To swing a robot's thumb, a linear drive must turn a gear through 75 degrees. Please design the toothed slide between them; we need 1,000 a year. Datum: the gear's axis, y along the slide, x toward the drive.

The gear has module 0.5, a pressure angle of 20 degrees, 30 teeth and a 5 mm face, so the pitch line is at x = 7.5. The slide runs in a guide from y = -10 to 30. The guide's groove is 6.1 mm wide with its floor at x = 10.55, and widens to 9.5 mm over the last 1.6 mm above the floor.

The drive lies behind the guide, parallel to it, at x = 18.45. Its 5 mm rod has an M3 thread 3.8 mm deep. Fully out, the rod's end is at y = -10, and from there it draws back 9.8 mm. The groove's floor is open below y = 3, to let a connection through.

Thrust reaches 150 N either way. The slide must not tip or jam.

Drive and teeth are 10.95 mm apart, so 150 N tries to tip the slide with 1.64 N·m. Two features answer that. The slide is 32 mm long, of which at least 30 mm stays in the guide. A flange on each side, 8.4 mm over both and 1.5 mm thick, runs in the wide part of the groove and cannot lift out.

A leg at the end reaches through the open floor to the rod, in one piece with the slide. It is 2 mm thick, so an M3 x 5 screw reaches 3 mm into the rod's thread and stops 0.8 mm short of its end. Where the leg leaves its 1.3 mm corner radius it is bent by 150 N x 6.65 mm / 4 mm³ = 249 MPa at every stall, hence 42CrMo4.

Thirteen tooth spaces cover the stroke and the teeth in mesh. The body is 6 mm wide, with 0.05 mm of play on each side. It is milled to outline, then the teeth are cut.

The part in CadQuery (millimetres):

```python
"""Rack."""

import math
import cadquery as cq

CLEAR = {1.6: 1.8, 2: 2.2, 2.2: 2.4, 2.5: 2.7, 3: 3.2}  # free holes for screws
MODULE = 0.5
TEETH = 30
BACKLASH = 0.04
RACK_W, RACK_BACK, RACK_ENDS, RACK_LEG, RACK_GAPS = 6, 10.5, (-12, 20), 2, range(-7, 6)
RACK_FLANGE_W = 8.4
RACK_FLANGE_T = 1.5
SWING_SERVO_X = 18.45


def slope(degrees):
    return math.tan(math.radians(degrees))


def rack_outline():
    tips, (start, end), heel = MODULE * (TEETH / 2 - 1), RACK_ENDS, SWING_SERVO_X + RACK_W / 2
    return [(tips, start), (heel, start), (heel, start + RACK_LEG), (RACK_BACK, start + RACK_LEG), (RACK_BACK, end), (tips, end)]


pitch_x, (start, end) = MODULE * TEETH / 2, RACK_ENDS
gap = lambda depth: (math.pi * MODULE / 2 + BACKLASH) / 2 - depth * slope(20)

rack = (
    cq.Workplane("XY")
    .polyline(rack_outline())
    .close()
    .extrude(RACK_W / 2, both=True)
    .edges("|Z")
    .edges(cq.selectors.NearestToPointSelector((RACK_BACK, start + RACK_LEG, 0)))
    .fillet(1.3)
)

tooth_gap = (
    cq.Workplane("XY")
    .polyline([(depth, s * gap(depth)) for depth, s in ((-MODULE, -1), (1.25 * MODULE, -1), (1.25 * MODULE, 1), (-MODULE, 1))])
    .close()
    .extrude(RACK_W / 2, both=True)
)
for k in RACK_GAPS:
    rack = rack.cut(tooth_gap.translate((pitch_x, k * math.pi * MODULE, 0)))

flange = (
    cq.Workplane("XY")
    .box(RACK_FLANGE_T, end - start, RACK_FLANGE_W)
    .translate((RACK_BACK - RACK_FLANGE_T / 2, (start + end) / 2, 0))
)
rack = rack.union(flange)

screw_hole = (
    cq.Workplane("XZ", origin=(SWING_SERVO_X, start, 0))
    .circle(CLEAR[3] / 2)
    .extrude(-RACK_LEG)
)

result = rack.cut(screw_hole)
```
